Please design the lid of a vibrating feeder's housing. It keeps dropped parts and fingers out of the drive.

Measure x from the housing's front face, heights from its sole, y from the centreline. The lid rests on the front wall, 119.5 mm high, with M3 threads at x = 31, y = ±10. At the rear it rests on a ledge 134.5 mm high, with M3 threads at x = 251, y = ±6. A post ends at x = 22 and the rear panel's skin begins at x = 257. The side plates stand 38 mm apart. Their top edges are 121 mm high from x = 22 to 68 and 136 mm behind that; the lid should lie flush with them.

A neck, 52 mm long and 22 mm wide, rises through the lid at x = 150 and shakes up to 0.45 mm fore and aft. The bar below it reaches 128 mm; a platform hangs above at 143 mm. Dry indoor use, 300 a year.

The seats lie 1.5 mm below the flush line, so 1.5 mm sheet fills the difference exactly. I use aluminium 5052-H32, which bends well, laser cut and then bent twice into a Z. The step follows the side plates at x = 68, with an inside radius of 1.5 mm, one thickness.

The lid is 37.5 mm wide between plates 38 mm apart, and stops 0.5 mm short of the post and of the panel, so it drops in from above.

The neck's opening is 56 × 26 mm. That leaves 2 mm all round at rest and 1.55 mm at the end of the travel, too little for a finger.

Two bends add up their errors along the length. The rear holes are therefore round, 3.4 mm, and fix the position; the front ones are slots with 1.5 mm of extra length. Black anodising finishes it.

The model, in CadQuery:

```python
"""Top cover."""

import cadquery as cq

LENGTH = 260
HEIGHT = 136
POST_L = 22
BAY_END = 68
BAY_H = 121
WALL_SCREW_X = 31
WALL_SCREW_Y = 10
LAP_PLAY = 0.5
TOP_T, TOP_R, TOP_W, TOP_SLOT, NECK_PLAY = 1.5, 1.5, 37.5, 1.5, 2
CLEAR = {3: 3.4, 4: 4.5, 5: 5.5}
SKIN = 3
PANEL_SCREW, PANEL_SCREW_X = 9, 6
DECK_X = 38
NECK_X = 112
DRIVE_W = 22
NECK_L = 52
SIDES = (-1, 1)

front, rear = POST_L + LAP_PLAY, LENGTH - SKIN - LAP_PLAY
outer_r = TOP_R + TOP_T

top = (
    cq.Workplane("XZ")
    .moveTo(front, BAY_H - TOP_T)
    .lineTo(BAY_END + TOP_T - outer_r, BAY_H - TOP_T)
    .tangentArcPoint((outer_r, outer_r))
    .lineTo(BAY_END + TOP_T, HEIGHT - TOP_T - TOP_R)
    .tangentArcPoint((TOP_R, TOP_R))
    .lineTo(rear, HEIGHT - TOP_T)
    .lineTo(rear, HEIGHT)
    .lineTo(BAY_END + outer_r, HEIGHT)
    .tangentArcPoint((-outer_r, -outer_r))
    .lineTo(BAY_END, BAY_H + TOP_R)
    .tangentArcPoint((-TOP_R, -TOP_R))
    .lineTo(front, BAY_H)
    .close()
    .extrude(TOP_W / 2, both=True)
)

neck = (
    cq.Workplane("XY")
    .center(DECK_X + NECK_X, 0)
    .rect(NECK_L + 2 * NECK_PLAY, DRIVE_W + 2 * NECK_PLAY)
    .extrude(HEIGHT)
    .edges("|Z")
    .fillet(NECK_PLAY)
)
wall_slots = (
    cq.Workplane("XY")
    .pushPoints([(WALL_SCREW_X, s * WALL_SCREW_Y) for s in SIDES])
    .slot2D(TOP_SLOT + CLEAR[3], CLEAR[3])
    .extrude(HEIGHT)
)
panel_holes = (
    cq.Workplane("XY")
    .pushPoints([(LENGTH - PANEL_SCREW, s * PANEL_SCREW_X) for s in SIDES])
    .circle(CLEAR[3] / 2)
    .extrude(HEIGHT)
)

result = top.cut(neck).cut(wall_slots).cut(panel_holes)
```
